Inside a robot joint, a sprung pin drops into this wheel when the power fails and stops the motor shaft. The joint turns once for 100 turns of the shaft.
- A spring-steel tolerance ring, 38 mm outside and 3 mm wide, grips the wheel's bore. It slips at 2.5 N m, which protects the gears.
- The pin is 3 mm thick and moves parallel to the shaft, at a radius of 29 mm. It reaches 2 mm past the wheel's near face.
- The joint may sag by no more than 0.7° before the pin holds it, wherever the wheel stands when the pin drops.
- Wires and posts stand all round, outside a radius of 35 mm.
- It runs dry, at up to 2,600 rpm.
- 300 a year.

The sag sets the number of points. At worst the pin lands on top of a point, and the shaft turns a whole pitch before the next one catches it. With six points, each 6.6 mm wide, that is 60°, or 0.6° at the joint. Five points would allow 0.72°, too much.

The points reach to radius 33, so the whole pin bears on them and 2 mm is left to the wires. Between them the wheel is cut back to radius 26.5, 1 mm clear of the pin. It is 3 mm thick, as wide as the ring, and the pin enters 2 mm.

The load is small: 2.5 N m at 29 mm is 86 N, and about 10 MPa in bending at a point's root. S355 is chosen for the pin's blows. The profile is laser-cut and only the 38 mm bore is machined, because the ring's grip depends on it.

The part in build123d (millimetres):

```python
"""Large star wheel."""

from types import SimpleNamespace as Sizes
from build123d import *

BOARD_T = 1.6
SHIELD_GAP, SHIELD_T, CAP_POST, SLIP_T = 10, 2, 15, 0.5
TUBE_BOSS = 8
TUBE_LIP = 1.2


def joint_sizes(**given):
    """A joint's core along its axis: z = 0 where the reducer's flange seats, +z toward the output."""
    j = Sizes(**given)
    j.stack_top = j.tail - j.coil - 1
    j.stack_low = j.stack_top - j.stack
    j.wall_top = j.stack_low - j.coil - 1.5
    j.back = j.wall_top - j.back_t
    j.star_top = j.back - 0.5
    j.shield_top = j.back - SHIELD_GAP
    j.shaft_end = j.shield_top + 2
    j.shield_low = j.shield_top - SHIELD_T
    j.tube_end = j.shield_low - 6.5
    j.board_z = j.shield_low - SHIELD_GAP
    j.board_face = j.board_z - BOARD_T
    j.cap_post = j.board_face - CAP_POST
    j.tube_top = j.floor + TUBE_BOSS - TUBE_LIP
    j.recess = j.d - 2 * j.wall + 1.6
    j.lane = (j.cup + j.d) / 4 - j.wall / 2  # the radius at which cables pass the motor
    j.slip_seat = j.star_seat - 2 * SLIP_T
    return j


LARGE_SOCKET = Sizes(bore=100, neck=112, depth=14, screws=(4, 16, 8), row=6.5, shoulder=2, gap=5, link_d=117, band_d=120)
LARGE = joint_sizes(name="Large", d=120, cap_edge=7, wall=4.5, front=14, floor=33, socket=LARGE_SOCKET, flange=110, flange_t=8, bolt_r=50.5, bolts=(4, 20, 12), body=86, depth=22, crown=18,
                    face=21, output=76, output_r=30, output_bolts=(5, 16, 12), hub=38, plug=32, bore=28, tube=(25, 21), tail=-27, cup=92, cup_lip=4, ring_t=14,
                    stator=85, air=63, rotor=51, stack=13, coil=5.5, rim=2.2, back_t=9, bearing=(40, 52, 7), tube_bearing=(25, 32, 4), star_seat=38, star_r=33, star_t=3, pin_r=29,
                    code_ring=48, output_ring=44, post_r=38.5, board_d=96, board_flat=42, board_hole=18, cable=4.5, motor_way=14, plugs=(-18, 38), plug_h=4,
                    lead_r=38, wire=1.7, notch=(44.5, 8), motor_loop=20, pin_pitch=3.96, sockets={"motor": (0, 36.5), "brake": (-9.5, -26), "rotor": (33, -15), "absolute": (29, -25)}, crossings=(-15, -19))


def pierce(d, points):
    """Round holes in a sketch."""
    with Locations(*points):
        Circle(d / 2, mode=Mode.SUBTRACT)


j = LARGE

root = j.pin_r - 2.5
with BuildPart() as star:
    with BuildSketch():
        Circle(root)
        with PolarLocations((root - 2 + j.star_r - 0.2) / 2, 6, start_angle=30):
            Rectangle(j.star_r - 0.2 - root + 2, j.star_r / 5)
        pierce(j.star_seat, [(0, 0)])
    extrude(amount=j.star_t)

result = star.part
```
